A robot vacuum's battery is reached from below, through this door. Datum: robot's centre at the floor, x back, y right, z up.

- Recess in the base: 83.3 x 22.7 mm, corner radius 1.75, centred at (14, 83), from the underside at z 5 up to z 6.2.
- At the rear it runs on as a round-ended arm, 7.5 mm wide, around a 2.2 mm screw's hole at (60, 83), whose face is at z 8.2.
- In front, a pocket 8.6 mm wide lies above the base's floor, from x -31 and from z 6.2 to 8.2.
- Battery: a cylinder of 18.6 x 67 mm and 36 g, centred at (20, 83), lowest line at z 6.4. The door carries it.
- Nothing may stand below z 5, as the floor is close.
- The owner opens it with a screwdriver perhaps once in the robot's life.
- 200,000 a year.

One screw is enough if the other end hooks in, so the door is an ABS plate with a tab in front and a screw ear behind. The plate, 82.8 x 22.2 x 1.2 mm, leaves 0.25 mm all round and lies flush with the base.

The tab is 8 mm wide and reaches 2.2 mm past the plate, over the base's floor. Its sloping underside lets the door tilt in and then swing shut. The ear rises to z 8.2, where it meets the base. The screw's seat is sunk to z 7, so a 1.83 mm head ends at z 5.17, above the underside.

Three low ribs, 0.2 mm high, carry the battery. Two ribs 57 mm long and 3.3 mm high stiffen the plate along its length. They stand 8 mm to each side of the battery's axis, where its round side leaves them about 0.4 mm of room. The mould opens straight, with its parting stepped under the tab.

The model, in CadQuery:

```python
"""Battery door. Hooks over the base's floor at the front and takes one screw at the back."""

import math
import cadquery as cq

WALL = 1.2
RIB = 0.9
DRAFT = 0.7
BLEND = WALL / 2
SMALL_SCREW = (2.2, 6.5, 4.2, 1.83)
SMALL_CLEAR = 2.5
BASE_Z = 5
FLOOR_Z = BASE_Z + WALL
PAD_DEPTH = 0.3
CELL_D, CELL_L, CELL_X, CELL_Y, CELL_Z = 18.6, 67, 20, 83, 15.7
BAY_X = 14
BAY_L = 80
BAY_W = 19.4
DOOR_LAP = 1.4
DOOR_SCREW_X, DOOR_EAR_D, DOOR_SEAT_Z, DOOR_TAB_W = 60, 7, 7, 8


def lean(height, angle=DRAFT):
    return height * math.tan(math.radians(angle))


def level(z, x=0, y=CELL_Y):
    """A horizontal workplane at height z, with its origin at (x, y)."""
    return cq.Workplane("XY", origin=(x, y, z))


def at_rib_foot(edge):
    """Whether the edge is one in which a long rib meets the door's inner face."""
    at = edge.Center()
    return abs(at.z - FLOOR_Z) < 0.01 and abs(at.x - CELL_X) < CELL_L / 2 - 2 and 7 < abs(at.y - CELL_Y) < 9


front = BAY_X - BAY_L / 2 - DOOR_LAP
ear_x = BAY_X + BAY_L / 2 + 2
post_top = DOOR_SEAT_Z + WALL

door = (
    level(BASE_Z, BAY_X)
    .rect(BAY_L + 2 * DOOR_LAP, BAY_W + 2 * DOOR_LAP)
    .extrude(WALL)
    .edges("|Z")
    .fillet(1.5)
)
ear = (
    level(BASE_Z, (ear_x + DOOR_SCREW_X) / 2)
    .slot2D(DOOR_SCREW_X - ear_x + DOOR_EAR_D, DOOR_EAR_D)
    .extrude(WALL)
)

# A round boss with draft, for the screw
post_r = (DOOR_EAR_D - 0.2) / 2
post = (
    cq.Workplane("XZ", origin=(DOOR_SCREW_X, CELL_Y, 0))
    .polyline([(0, FLOOR_Z), (post_r, FLOOR_Z), (post_r - lean(post_top - FLOOR_Z, 2), post_top), (0, post_top)])
    .close()
    .revolve(360, (0, 0, 0), (0, 1, 0))
)
door = (
    door.union(ear)
    .union(post)
    .cut(level(BASE_Z, DOOR_SCREW_X).circle((SMALL_SCREW[2] + 0.4) / 2).extrude(DOOR_SEAT_Z - BASE_Z))
    .cut(level(DOOR_SEAT_Z, DOOR_SCREW_X).circle(SMALL_CLEAR / 2).extrude(WALL))
)

tab = (
    cq.Workplane("XZ", origin=(front, CELL_Y, 0))
    .polyline([(0, FLOOR_Z), (1.2, FLOOR_Z), (1.2, FLOOR_Z + 1.1), (-2.2, FLOOR_Z + 1.1), (-2.2, FLOOR_Z + 0.4), (-1.6, FLOOR_Z + 0.05), (0, FLOOR_Z + 0.05)])
    .close()
    .extrude(DOOR_TAB_W / 2, both=True)
)
cell_rests = (
    level(FLOOR_Z, CELL_X)
    .rarray(22, 1, 3, 1)
    .rect(RIB, 10)
    .extrude(CELL_Z - CELL_D / 2 - FLOOR_Z)
)
long_ribs = (
    level(FLOOR_Z, CELL_X)
    .pushPoints([(0, 8), (0, -8)])
    .rect(CELL_L - 10, WALL)
    .extrude(3.3, taper=DRAFT)
)
door = door.union(tab).union(cell_rests).union(long_ribs)
door = door.edges().filter(at_rib_foot).fillet(BLEND)

pocket = (
    level(BASE_Z, front + 3)
    .rect(1.6, DOOR_TAB_W)
    .extrude(PAD_DEPTH)
    .edges("|Z")
    .fillet(0.6)
)
result = door.cut(pocket)
```
